- Carries a worm gear motor outside the wall of a film dryer, with its output facing the wall. The same part serves three drives.
- Datum: the motor's shaft axis and its mounting face, which must stand 48 mm from the wall.
- The motor's gearbox is 58 × 40 mm. It has a locating boss 13 mm across and 1 mm high, and M4 threads at x = −35 and 13, y = ±15 mm.
- In one drive a gear 102 mm across, 6 mm wide, meshes with the motor's pinion. Its axis is at x = 65 mm, and it lies 14 to 20 mm from the mounting face.
- In the other two, a 25.4 mm shaft comes through the wall and ends 2.9 mm from the mounting face.
- Torque up to 3.5 N·m.
- Yearly need: 600.

The bracket must bridge 48 mm and leave the space around the shaft free. A hat section does both: a flat seat for the motor, two legs 60 mm apart inside, and two feet on the wall. Its ends are open, so the large gear enters from the side; where it passes the edge it is only about 40 mm wide.

The sheet has to fit into the 2.9 mm between motor and shaft end. 1.9 mm steel leaves 1 mm. DC01 is laser-cut, bent four times and zinc plated.

A 13.3 mm hole takes the motor's boss and so fixes the gear distance; the four 4.5 mm screw holes only clamp. The feet's holes are 84 mm apart, well outside the 40 mm gearbox, so a screwdriver reaches them with the motor in place.

CAD program (CadQuery, mm):

```python
"""Motor bracket."""

import cadquery as cq

FRAME = 1.9
M4_CLEAR = 4.5
MOTOR_BOSS = 13.3
MOTOR_HOLES = [(x, y) for x in (-35, 13) for y in (-15, 15)]  # worm gear motor 58 x 40
BRACKET_H, BRACKET_FEET = 48, [(-11, -42), (-11, 42)]

foot = BRACKET_H - FRAME
inner = 32 - FRAME

# Bent sheet: each inside radius is FRAME
bracket = (
    cq.Workplane("YZ", origin=(BRACKET_FEET[0][0], 0, 0))
    .polyline([
        (-50, foot), (-32, foot), (-32, 0), (32, 0), (32, foot), (50, foot),
        (50, BRACKET_H), (inner, BRACKET_H), (inner, FRAME),
        (-inner, FRAME), (-inner, BRACKET_H), (-50, BRACKET_H),
    ])
    .close()
    .extrude(58 / 2, both=True)
)
bracket = (
    bracket.edges("|X")
    .filter(lambda e: abs(e.Center().y) < 40 and 1 < e.Center().z < BRACKET_H - 1)
    .fillet(FRAME)
)
bracket = (
    bracket.edges("|X")
    .filter(lambda e: abs(e.Center().y) < 40 and not 1 < e.Center().z < BRACKET_H - 1)
    .fillet(2 * FRAME)
)

# Round holes, drilled down from the top of the feet
bracket = (
    bracket.copyWorkplane(cq.Workplane("XY", origin=(0, 0, BRACKET_H)))
    .pushPoints(MOTOR_HOLES + BRACKET_FEET)
    .hole(M4_CLEAR)
    .pushPoints([(0, 0)])
    .hole(MOTOR_BOSS)
)

result = bracket
```
